Design the end stop's soft part for a laser gantry. It stands on the flat face of an 11 mm thick aluminium bracket, which you may drill and tap on the buffer's axis. A flat carriage face meets it squarely, and must first touch 10 mm from the bracket.

Worst case is a 6 kg beam arriving at 0.6 m/s, with the motor still pushing at up to 300 N. One buffer takes it all. Beside it, 10.5 mm from its axis, a sensor stands 4.5 mm off the bracket; the carriage must never reach that. Keep within 12 mm diameter to clear the sensor's nut. Smoke and dust, indoors. 1,200 a year, four to a gantry.

The beam brings ½ x 6 x 0.6² = 1.1 J, and the motor adds to it, so the part must squash a long way and recover. TPU does that and stands up to repeated knocks.

It is a cup, 11 mm across and 10 mm high. An M3 button screw goes through the 4 mm floor, its head sunk in the cup. The head's top lies 5.65 mm off the bracket, which leaves 4.35 mm of squash. If the buffer ever bottoms, the carriage meets the steel head 1.15 mm before it would reach the sensor. That holds only if the screw is turned in until its head just touches the floor, and is kept there by medium thread locker. Tightened to an M3's usual 1 N m it would pull about 1.7 kN and sink its head into the TPU.

Just under the rounded rim the wall is 2 mm, with 55 mm² of section, so 300 N presses it at 5.5 MPa once the beam is at rest. The knock itself is harder. Over 4.35 mm the motor adds 300 x 0.00435 = 1.3 J, so the cup must take 2.4 J, which is a mean of 550 N, or 10 MPa. Whether it bottoms at full speed needs a drop test, which also settles the TPU's hardness; start with Shore 95 A, as a soft grade would bottom.

The cup is injection moulded. Outside and inside both taper by 0.2 mm a side so that it leaves the mould, and the rim is rounded by 0.8 mm.

CAD program (OpenSCAD, mm):

```openscad
// Buffer.

$fn = 96;

CLEAR_3 = 3.4;
BUFFER_D = 11;
BUFFER_L = 10;
BUFFER_FLOOR = 4;
BUFFER_TAPER = 0.2;
BUFFER_R = 0.8;

// Rounded top edge, tangent to the tapered side and the top
slope = BUFFER_TAPER / BUFFER_L;
round_z = BUFFER_L - BUFFER_R;
round_x = BUFFER_D / 2 - slope * round_z - BUFFER_R * sqrt(1 + slope * slope);
round_start = atan(slope);
round_steps = 24;

rotate_extrude()
    polygon(concat(
        [[CLEAR_3 / 2, 0], [BUFFER_D / 2, 0]],
        [for (i = [0 : round_steps])
            let (a = round_start + (90 - round_start) * i / round_steps)
            [round_x + BUFFER_R * cos(a), round_z + BUFFER_R * sin(a)]],
        [[3.3, BUFFER_L], [3.1, BUFFER_FLOOR], [CLEAR_3 / 2, BUFFER_FLOOR]]
    ));
```
